A ceiling-hung welding robot has a round chamber in its base, where a loop of cables rolls as the arm turns. This part closes the chamber's side. Heights are measured down from the ceiling, the rest from the turning axis.

- Top: a fixed collar 308.8 mm across, from 27 to 33 mm, under a wider shoulder.
- Back: a fixed housing with flat sides, 98 mm each side of the middle plane. Each side has M4 threads 130 mm behind the axis, at 30, 80, 131 and 182 mm. The foot above the housing ends at 20 mm, and the collar's shoulder is cut away there.
- Bottom: a turning skirt of 322 mm bore starts at 200 mm. A felt strip, 7 mm thick when free, lines it from 202 to 210 mm. The turning floor is at 215 mm.
- Outside the skirt a stop buffer, 32 mm across, turns with the arm, 182 mm from the axis. It rises to 201 mm. It stands in front when the arm is at zero, and 15° from the back at either end of the arm's 165° swing.
- The cable loop sweeps out to a radius of 143 mm.
- With the skirt removed, the part must come off while the robot hangs.
- It carries no load, but meets spatter and dust.
- 400 a year.

The cover has to close a round chamber, run against felt and come off overhead. One strip of 1.5 mm stainless steel does this: laser-cut, bent at its two tabs, then rolled to 312 mm outside.

Its 309 mm bore slips over the 308.8 mm collar and clears the cable loop by 11.5 mm. The skirt's bore leaves 5 mm, so the 7 mm felt is squeezed by 2 mm. The steel stays bare, because felt would wear paint off.

The round part reaches down to 211 mm. That covers the felt's full height and stays 4 mm off the turning floor.

Plain square ends at the back would tear the felt. The free felt reaches in to a radius of 154 mm, so it would run onto them 2 mm deep. Each end therefore has a slit 20 mm long at 200 mm, just above the felt, and after rolling the steel below the slit is bent inward to a radius of 45 mm as a ramp. This takes the edge 3.1 mm in, which is 1.1 mm clear of the free felt and still 8.4 mm from the cable loop.

The band goes about 279° round and ends in two flat tabs, which lie on the housing's sides. Eight 4.5 mm holes take the M4 screws. Since the band is open at the back, it can be sprung apart by hand and drawn off to the front. The arm must first be turned to either end of its swing: at zero the stop buffer stands in the way, 10 mm higher than the cover's lower edge.

The model, in build123d:

```python
"""Drum cover."""

from math import cos, degrees, radians, sin, tan
from build123d import *

CLEAR = {3: 3.4, 4: 4.5, 5: 5.5, 6: 6.6, 8: 9, 10: 11, 14: 15.5}
AXES = {"+X": (1, 0, 0), "-X": (-1, 0, 0), "+Y": (0, 1, 0), "-Y": (0, -1, 0), "+Z": (0, 0, 1), "-Z": (0, 0, -1)}


def face(normal, x=0, y=0, z=0, across=None):
    """A work plane that looks along an axis; its first direction is x, or y on planes that look along x."""
    return Plane((x, y, z), x_dir=AXES[across or ("+Y" if "X" in normal else "+X")], z_dir=AXES[normal])


def polar(r, angle, u=0, v=0):
    return u + r * cos(radians(angle)), v + r * sin(radians(angle))


def grid(us, vs):
    return [(u, v) for u in us for v in vs]


def span(u0, u1, v0, v1, r=0):
    return [(u0, v0, r), (u1, v0, r), (u1, v1, r), (u0, v1, r)]


def corners(points):
    """The corners (u, v, radius) of a closed outline, anticlockwise, each as start, middle, end and centre of its arc."""
    if sum(a[0] * b[1] - b[0] * a[1] for a, b in zip(points, points[1:] + points[:1])) < 0:
        points = points[::-1]
    found = []
    for before, here, after in zip(points[-1:] + points[:-1], points, points[1:] + points[:1]):
        p, r = Vector(*here[:2]), here[2] if len(here) > 2 else 0
        if not r:
            found.append((p, p, p, None))
            continue
        a, b = (Vector(*before[:2]) - p).normalized(), (Vector(*after[:2]) - p).normalized()
        half, inward = radians(a.get_angle(b)) / 2, (a + b).normalized()
        centre = p + inward * (r / sin(half))
        found.append((p + a * (r / tan(half)), centre - inward * r, p + b * (r / tan(half)), centre))
    return found


def outline(points):
    found, edges = corners(points), []
    for (start, middle, end, centre), following in zip(found, found[1:] + found[:1]):
        if centre is not None:
            edges.append(Edge.make_three_point_arc(start, middle, end))
        if (following[0] - end).length > 1e-5:
            edges.append(Edge.make_line(end, following[0]))
    return Face(Wire(edges))


def pad(points, on, amount, taper=0, mode=Mode.ADD):
    extrude(on * outline(points), amount, taper=taper, mode=mode)


def rounds(at, d, start, stop, on=Plane.XY, mode=Mode.ADD):
    add([Solid.make_cylinder(d / 2, stop - start, Plane(on.from_local_coords((u, v, start)), on.x_dir, on.z_dir)) for u, v in at], mode=mode)


CUT = Mode.SUBTRACT
FOOT_THICK = 20
DRUM, DRUM_SHEET, DRUM_TOP, DRUM_END = 312, 1.5, 27, 198
DRUM_LAP, LAP_MARGIN = 13, 3  # its round part reaches on into the skirt, where a felt wiper runs on it
RAMP_SLIT, SLIT_WIDE, RAMP_LONG, RAMP_BEND = 200, 1, 20, 45  # below a slit each end is bent inward, as a ramp for the felt
BOX_HALF = 98
DRUM_SCREWS = grid([130], (30, 80, 131, 182))
DRUM_BEND, DRUM_LAND, DRUM_TAB, DRUM_TAB_TOP = 2, 2, 138, FOOT_THICK + 1


def drum_tangent():
    """The angle from the back at which the rolled part ends and a short land leads to the tab's bend."""
    low, high = 20, 60
    for _ in range(40):
        angle = (low + high) / 2
        y = (DRUM / 2 + DRUM_BEND) * sin(radians(angle)) - DRUM_LAND * cos(radians(angle))
        low, high = (angle, high) if y < BOX_HALF + DRUM_SHEET + DRUM_BEND else (low, angle)
    return angle


angle, r, t = drum_tangent(), DRUM / 2, DRUM_SHEET
land = Vector(*polar(DRUM_LAND, angle - 90))
centre = Vector(*polar(r + DRUM_BEND, angle)) + land
with BuildPart() as cover:
    with BuildSketch(face("+Z", z=-DRUM_END)):
        with BuildLine():
            for skin, bend in ((r, DRUM_BEND), (r - t, DRUM_BEND + t)):
                arc = ThreePointArc((-skin, 0), (0, skin), polar(skin, angle))
                flat = Line(arc @ 1, arc @ 1 + land)
                knee = TangentArc(flat @ 1, centre - Vector(0, bend), tangent=land)
                Line(knee @ 1, (DRUM_TAB, centre.Y - bend))
            Line((DRUM_TAB, BOX_HALF), (DRUM_TAB, BOX_HALF + t))
            Line((-r, 0), (t - r, 0))
        make_face()
    extrude(amount=DRUM_END - DRUM_TOP)
    pad(span(centre.X + 2, DRUM_TAB, BOX_HALF, BOX_HALF + t), face("+Z", z=-DRUM_TOP), DRUM_TOP - DRUM_TAB_TOP)
    revolve(Plane.XZ * outline(span(-r, t - r, -RAMP_SLIT, -DRUM_END)), -Axis.Z, 180 - angle - degrees(LAP_MARGIN / r))
    root = angle + degrees((LAP_MARGIN + RAMP_LONG) / r)  # where the slit ends and the ramp starts
    revolve(Plane.XZ * outline(span(-r, t - r, -DRUM_END - DRUM_LAP, -RAMP_SLIT)), -Axis.Z, 180 - root)
    ramp = Plane((*polar(r - RAMP_BEND, root), 0), x_dir=(*polar(1, root), 0), z_dir=(*polar(1, root - 90), 0))
    revolve(ramp * outline(span(RAMP_BEND - t, RAMP_BEND, -DRUM_END - DRUM_LAP, -RAMP_SLIT - SLIT_WIDE)), Axis(ramp.origin, (0, 0, -1)), degrees(RAMP_LONG / RAMP_BEND))
    rounds(DRUM_SCREWS, CLEAR[4], 0, BOX_HALF + 3, face("+Y"), CUT)
    mirror(about=Plane.XZ)

result = cover.part
```
